The lift's arm is a hollow bar, open underneath, with a motor and a circuit board inside. We need its cover: one per crawler, 120 a year.

Measure forward from the arm's rear pivot, and sideways from its middle. The arm's flat underside runs from 31 to 194 mm and is 44 mm wide. The opening runs from 37 to 187 mm and is 29 mm wide, but 33 mm between 37 and 46 mm. M2.5 threads lie 19.4 mm either side, at 34, 65, 96, 127, 158 and 189 mm.

Just behind, from 28 to 31 mm, a lip of the arm hangs 3 mm lower. Behind that the flat front of a gear case hangs 14.5 mm below the arm's underside, and the case's round, of 28 mm radius about the pivot, goes on down another 28 mm; rags must not catch on that step.

A strap's lug is held from inside by two M3 screws at 181 mm, 4 mm either side; it brings its own seals. The arm holds gas at 0.5 bar, under water.

Gas at 0.5 bar on some 5,000 mm² pushes with 250 N, or 21 N for each of the twelve screws, so a 3 mm plate is enough. It is milled from 6061-T6 flat bar.

Sealing sets the layout. An O-ring groove, 2.1 mm wide and 1.15 mm deep, follows the opening and widens with it at the rear. It passes inside every cover screw, so their holes need no seals. The lug's two holes lie within the ring and rely on the lug's own.

The middle of the step to the gear case is filled by a solid wedge, 30 mm wide. On either side 7 mm stay open for the rear screws, and a rag could still catch there, on a step of 11.5 mm. So once the screws are in, both sides are filled flush with the wedge with two-part polyurethane sealant, which cures right through even where it lies thick, and can be cut out again. The wedge starts at 66 mm and curves down to 10 mm below the plate, which leaves only 1.5 mm of the case's flat front. Below that the case's round still stands 28 mm deep in a rag's way: the wedge fills the corner, and does not hide the case. The round starts upright, so a rag could still lodge against it at the wedge's end. So the sealant also runs on over that end, across the arm's full 44 mm, as a slope of 45° down to the round. It meets the round 28 × sin 45° = 20 mm below the flat front, where the round itself slopes at 45° and leads a rag off. The sealant goes on at assembly, so the model shows the metal alone. It has to be cut out before the cover comes off, and laid anew afterwards. The wedge also reaches under the arm's lip with 0.3 mm of room.

The wedge means starting from thick bar. The sealing face is cut first, and the curve on edge while the bar is still stiff.

The model, in build123d:

```python
"""Arm cover. Forward from the arm's rear pivot is -y; z = 0 is the plate's outer face, and +z points into the arm."""

from functools import cache
from build123d import *

CLEAR = {2: 2.4, 2.5: 2.9, 3: 3.4, 4: 4.5, 5: 5.5, 6: 6.6, 8: 9}  # ISO 273 medium
GROOVE_W = 2.1
GROOVE_DEEP = 1.15
GROOVE_OFF = 2.1
ARM_X = 22
ARM_SEAM = 28
ARM_END = 194
ARM_BAY_X = 14.5
ARM_BAY_START = 38
ARM_BAY_END = 187
ARM_COVER_T, ARM_LIP = 3, 3  # the lip lies behind the cover, and widens the face that the gear case seals on
BLEND_X, BLEND_END, BLEND_DROP = 15, 66, 10
LUG_S = 181
LUG_SCREWS = (-4, 4)
ARM_COVER_SCREWS = [(x, s) for x in (-19.4, 19.4) for s in range(ARM_SEAM + ARM_LIP + 3, ARM_END, 31)]
LEFT = (1, 0, 0)
REAR = (0, 1, 0)
UP = (0, 0, 1)


def at(x, y, z, way=UP, across=None):
    """A place whose z axis points along way."""
    return Plane((x, y, z), across or (REAR if abs(way[0]) == 1 else LEFT), way).location


def outline(*corners):
    """A face through corners (u, v) or (u, v, radius)."""
    with BuildSketch() as shape:
        Polygon(*[c[:2] for c in corners], align=None)
        for u, v, radius in (c for c in corners if len(c) == 3):
            fillet(shape.vertices().sort_by_distance((u, v, 0))[0], radius)
    return shape.sketch


def rounded(u0, u1, v0, v1, radius=0):
    return outline(*[(*c, radius) if radius else c for c in ((u0, v0), (u1, v0), (u1, v1), (u0, v1))])


def grown(shape, amount):
    """An outline of lines and arcs, moved outward."""
    edges = [e for e in shape.face().outer_wire().offset_2d(amount).edges() if e.length > 0.001]
    with BuildSketch() as larger:
        make_face([e if e.geom_type in (GeomType.LINE, GeomType.CIRCLE) else Edge.make_three_point_arc(e @ 0, e @ 0.5, e @ 1) for e in edges])
    return larger.sketch


def slab(shape, axis, start, end, mode=Mode.ADD):
    """Extrudes a sketch between two stations of an axis; its coordinates are the other two, in their order."""
    plane, sense = {"x": (Plane.YZ, 1), "y": (Plane.XZ, -1), "z": (Plane.XY, 1)}[axis]
    extrude(plane.offset(sense * start) * shape, end - start, dir=plane.z_dir * sense, mode=mode)


def pocket(shape, axis, start, end):
    slab(shape, axis, start, end, Mode.SUBTRACT)


def seal_groove(opening):
    return grown(opening, GROOVE_OFF + GROOVE_W / 2) - grown(opening, GROOVE_OFF - GROOVE_W / 2)


@cache
def turned(*rows):
    """A solid about z through rows (diameter, z) or (diameter, z, chamfer)."""
    corners, points = [Vector(row[0] / 2, row[1]) for row in rows], []
    for k, (row, here) in enumerate(zip(rows, corners)):
        beside = (corners[k - 1], corners[(k + 1) % len(rows)])
        points += [here + (p - here).normalized() * row[2] for p in beside] if len(row) == 3 else [here]
    with BuildPart() as body:
        with BuildSketch(Plane.XZ):
            Polygon(*points, align=None)
        revolve(axis=Axis.Z)
    return body.part


def bore(places, *rows):
    """Cuts a hole of rows (diameter, depth) down from each place."""
    tool = turned((0, -rows[0][1]), *[(d, -depth) for d, depth in rows], (0, -rows[-1][1]))
    with Locations(*places):
        add(tool, mode=Mode.SUBTRACT)


def drilled(places, d, depth):
    bore(places, (d, 0), (d, depth))


def arm_opening():
    """The arm's opening as the groove follows it, 0.3 mm inside its narrow sides."""
    wide, narrow = ARM_BAY_X + 2, ARM_BAY_X - 0.3
    half = [(narrow, -ARM_BAY_END, 4.5), (narrow, -ARM_BAY_START - 17, 10), (wide, -ARM_BAY_START - 9, 10), (wide, 1 - ARM_BAY_START, 4.5)]
    return outline(*half, *[(-u, v, r) for u, v, r in reversed(half)])


rear = -ARM_SEAM - ARM_LIP - 0.2
with BuildPart() as cover:
    slab(rounded(-ARM_X, ARM_X, -ARM_END, rear, 2), "z", 0, ARM_COVER_T)
    with BuildSketch(Plane.YZ):  # blends the arm's underside into the gear case's round; at assembly, sealant fills its sides and runs on over its end
        with BuildLine():
            Polyline((-BLEND_END, 0), (rear, 0), (rear, -0.3), (rear + ARM_LIP, -0.3), (rear + ARM_LIP, -BLEND_DROP), (rear, -BLEND_DROP))
            RadiusArc((-BLEND_END, 0), (rear, -BLEND_DROP), 70)
        make_face()
    extrude(amount=BLEND_X, both=True)
    pocket(seal_groove(arm_opening()), "z", ARM_COVER_T - GROOVE_DEEP, ARM_COVER_T)
    drilled([at(x, -s, ARM_COVER_T) for x, s in ARM_COVER_SCREWS], CLEAR[2.5], ARM_COVER_T)
    drilled([at(x, -LUG_S, ARM_COVER_T) for x in LUG_SCREWS], CLEAR[3], ARM_COVER_T)

result = cover.part
```
